Each side wall of the saw is an open frame: two posts, a beam below and a beam above that carries the bridge's guide. Fill the opening so that the wall stays square and slurry runs back towards the table.

The opening is 1410 mm long and 1130 mm high. All four members are 180 mm wide, with flat faces up to 74 mm either side of the wall's middle plane. Nothing may stand out beyond the members.

The bridge's drive pushes along the wall's top with up to 6.5 kN, in both directions. Water and grit hit the inner side all day. Two per machine, 120 a year.

A flat plate would keep the wall square, but slurry would settle on the ledge of the lower beam. So I bend 10 mm S235 plate twice. The upper part stands 55 mm outside the middle plane. From 800 mm up it slopes inward to 72 mm inside the plane at 135 mm, then drops straight to the beam. Slurry runs down the slope and off on the table's side.

Both bends run along the wall, parallel to the drive's push, so the folded plate still carries shear directly: 6500 / (1410 x 10) = 0.46 MPa. Stiffness and rough use set the thickness, not strength.

The upright strips at top and bottom meet the beams squarely for fillet welds and stay on their flat faces. The inside bend radius is 20 mm, twice the thickness, which a press brake makes without cracking the plate.

The model, in OpenSCAD:

```openscad
// Wall panel. x runs from the wall's middle plane away from the table, y up from the lower beam's top, and z along the wall from the middle of the opening.

$fn = 96;

POST_H = 180;
BEAM_H = 220;
FRONT_Y = -650;
REAR_Y = 940;
BAY = REAR_Y - FRONT_Y - POST_H;
BASE_LOW = 150;
BASE_TOP = BASE_LOW + BEAM_H;
POST_TOP = 1500;
WALL_PANEL = [[55, POST_TOP - BASE_TOP], [55, 800], [-72, 135], [-72, 0]];
WALL_PANEL_T = 10;

// The unit normal to the left of the line from a to b.
function left(a, b) = let (d = b - a) [-d.y, d.x] / norm(d);

// One face of bent sheet, at distance d to the left of the points, with its bends as arcs.
function face(points, t, r, d) =
    let (n = len(points) - 1)
    [
        points[0] + d * left(points[0], points[1]),
        for (i = [1 : n - 1])
            let (
                a = left(points[i - 1], points[i]),
                b = left(points[i], points[i + 1]),
                turn = atan2(a.x * b.y - a.y * b.x, a * b),
                s = turn < 0 ? r : -(r + t),  // from the bend's centre to the points' face, along the normal
                centre = points[i] - (a + b) * s / (1 + a * b),
                start = atan2(a.y, a.x),
                steps = ceil($fn * abs(turn) / 360)
            )
            for (k = [0 : steps])
                let (angle = start + turn * k / steps)
                centre + (s + d) * [cos(angle), sin(angle)],
        points[n] + d * left(points[n - 1], points[n])
    ];

// The section of bent sheet: one face runs through the points, the metal lies to its left, and r is the inside radius.
module strip_sketch(points, t, r) {
    other = face(points, t, r, t);
    polygon(concat(
        face(points, t, r, 0),
        [for (i = [len(other) - 1 : -1 : 0]) other[i]]
    ));
}

// its slope sheds the slurry toward the table
module panel() {
    linear_extrude(height = BAY, center = true)
        strip_sketch(WALL_PANEL, WALL_PANEL_T, 2 * WALL_PANEL_T);
}

panel();
```
